- Upper cover over the flight electronics in a spraying drone's nose, taken off for service.
- Datum: midway between the tops of the two front fixing pillars.
- Pillars: M4 threads, all tops level; front pair at x ±32, rear pair at x ±125, 126 mm behind.
- A lower tray meets the lid 91 mm below the datum. Its rim is 412 mm wide and reaches 93 mm ahead.
- Behind the tray the lid closes over two frame rails, x ±185 to ±210. Their tops fall rearward at 12.7° and lie 149 mm below the datum at 163 mm behind it.
- An arm's hinge stands on each rail's outer face, from 45 mm ahead of the datum to 73 mm behind it, and rises to 112 mm below it.
- The tank's front face stands 191 mm behind.
- A satellite antenna, 48 mm across, reaches up to 33 mm below the datum, on the centreline and 3 mm behind it. It must see the sky.
- Opened filler lids swing over and rest on this cover.
- Full sun, chemicals, hosing.
- 1,000 a year.

The antenna rules out metal and carbon; sun and hosing point to ASA. At 1,000 a year a mould pays, and one moulding replaces a fabricated shell.

- The shell is 2 mm thick. Flat, sloping facets with rounded edges stiffen it, and they release from the mould without slides.
- The rim follows what lies under it: level with the tray in front, with 0.5 mm of gap, then stepping down by some 55 mm toward the rails behind.
- The rear wall stands 8 mm ahead of the tank, so the tank can move on its mounts.
- A raised crest down the middle lifts the top to 25 mm above the datum. It gives height over the antenna and depth for the front screws.
- Four wells, about 11 mm wide at the top, sink the M4 heads and put a 2 mm floor directly on each pillar. The screws then clamp solid plastic and can't pull the roof in, and opened filler lids don't strike their heads.

CAD program (CadQuery, mm):

```python
"""Nose lid, in the aircraft's coordinates: x to its left, y toward the tail, z up.

The brief's datum lies at (0, -388, 756.9).
"""

import functools
from math import cos, radians, sin, tan
import cadquery as cq

SIDES = (1, -1)
hinge_y, hinge_z = (-388, 228), (598, 489)  # middle of the hinge's mating face
hinge_lean = (10, 7)  # the pins lean forward: front arms fold up, rear arms fold down
member_h = 50
member_y = (-235, 147, 333)
deck_t = 2.5
base_bolt_mid = 40
cover_wall = 2
cover_r = 6
seam_z = 666
nose_lid = [((0, -481, 666), (80, -481, 666), (0, -467, 720)), ((84, -478, 666), (206, -411, 666), (155, -414, 730)),
            ((206, -411, 666), (224, -210, 666), (222, -210, 720)), ((206, -411, 678), (221, -250, 726), (156, -409, 733)),
            ((0, -467, 719), (100, -467, 719), (0, -250, 778)), ((0, -250, 778), (100, -250, 778), (0, -205, 764)),
            ((0, -205, 612), (100, -205, 612), (0, -209, 766))]
crest_z = 782
nose_crest = [((0, -450, 722), (60, -450, 722), (0, -429, 776)), ((69, -447, 722), (66, -250, 722), (56, -428, 776)),
              ((0, -428, 777), (50, -428, 777), (0, -260, 783)), ((0, -262, 783), (50, -262, 783), (0, -236, 745)),
              ((0, 0, 704), (9, 0, 704), (0, 9, 704)), ((0, 0, crest_z), (9, 0, crest_z), (0, 9, crest_z))]
lid_rim = [(-520, seam_z + 0.5), (-374, seam_z + 0.5), (-362, 654), (-300, 654), (-272, 627), (-225, 613), (-170, 610)]
lid_posts, lid_post_h = [(s * x, y) for x, y in ((32, -388), (125, -262)) for s in SIDES], 150


def faceted(facets, radius, inset=0):
    """A convex body under mirrored facets of three points each, its edges rounded, moved in by inset."""
    facets = [[cq.Vector(side * x, y, z) for x, y, z in facet] for facet in facets for side in SIDES]
    level = lambda facet: max(p.z for p in facet) - min(p.z for p in facet) < 1e-6
    corners = [p for facet in facets if not level(facet) for p in facet]
    middle = sum(corners, cq.Vector()) * (1 / len(corners))
    low, high = (cq.Vector(*(pick(p.toTuple()[k] for p in corners) + margin for k in range(3)))
                 for pick, margin in ((min, -25), (max, 25)))
    core, done = cq.Workplane().box(*(high - low).toTuple(), centered=False).translate(low), []
    for a, b, c in facets:
        normal = (b - a).cross(c - a).normalized()
        normal = normal * (1 if normal.dot(a - middle) > 0 else -1)
        if all((normal - other).Length > 1e-6 for other in done):
            plane = cq.Plane(origin=a - normal * radius, normal=normal)
            core = core.cut(cq.Workplane(plane).rect(2000, 2000).extrude(1000))
            done.append(normal)
    shells = core.solids().shell(radius - inset).val().Shells()
    outer = max(shells, key=lambda shell: shell.Area())
    return cq.Workplane(obj=cq.Solid.makeSolid(outer))


def plugs(posts, d, top, bottom, draft):
    """Round plugs, d across at the top; they lean in by the draft toward the bottom."""
    height = top - bottom
    plug = cq.Solid.makeCone(d / 2 - height * tan(radians(draft)), d / 2, height, cq.Vector(0, 0, bottom))
    return cq.Workplane().pushPoints(posts).eachpoint(lambda at: plug.moved(at))


rail_start = (hinge_y[0] + base_bolt_mid * cos(radians(hinge_lean[0])),
              hinge_z[0] + base_bolt_mid * sin(radians(hinge_lean[0])))  # y, z
rail_end = (hinge_y[1] - base_bolt_mid * cos(radians(hinge_lean[1])),
            hinge_z[1] - base_bolt_mid * sin(radians(hinge_lean[1])))
rail_slope = (rail_start[1] - rail_end[1]) / (rail_end[0] - rail_start[0])


def rail_z(y):
    return rail_start[1] - (y - rail_start[0]) * rail_slope


nose_deck = rail_z(member_y[0]) + member_h / 2  # its underside
seat = nose_deck + deck_t + lid_post_h


@functools.cache
def nose_lid_body(inset):
    return faceted(nose_lid, cover_r, inset).union(faceted(nose_crest, cover_r, inset))


under_lid = (
    cq.Workplane("YZ")
    .polyline([*lid_rim, (lid_rim[-1][0], 540), (lid_rim[0][0], 540)])
    .close()
    .extrude(300, both=True)
)

# Sunk seats for the cover's screws; the cover's post ends at seat.
cups = nose_lid_body(cover_wall / 2).intersect(plugs(lid_posts, 18, seat + 60, seat, 1.5))
wells = plugs(lid_posts, 13, seat + 60, seat + cover_wall, 1.5)
screw_holes = cq.Workplane(origin=(0, 0, seat - 1)).pushPoints(lid_posts).circle(4.5 / 2).extrude(5)

result = (
    nose_lid_body(0)
    .cut(nose_lid_body(cover_wall))
    .cut(under_lid)
    .union(cups)
    .cut(wells)
    .cut(screw_holes)
)
```
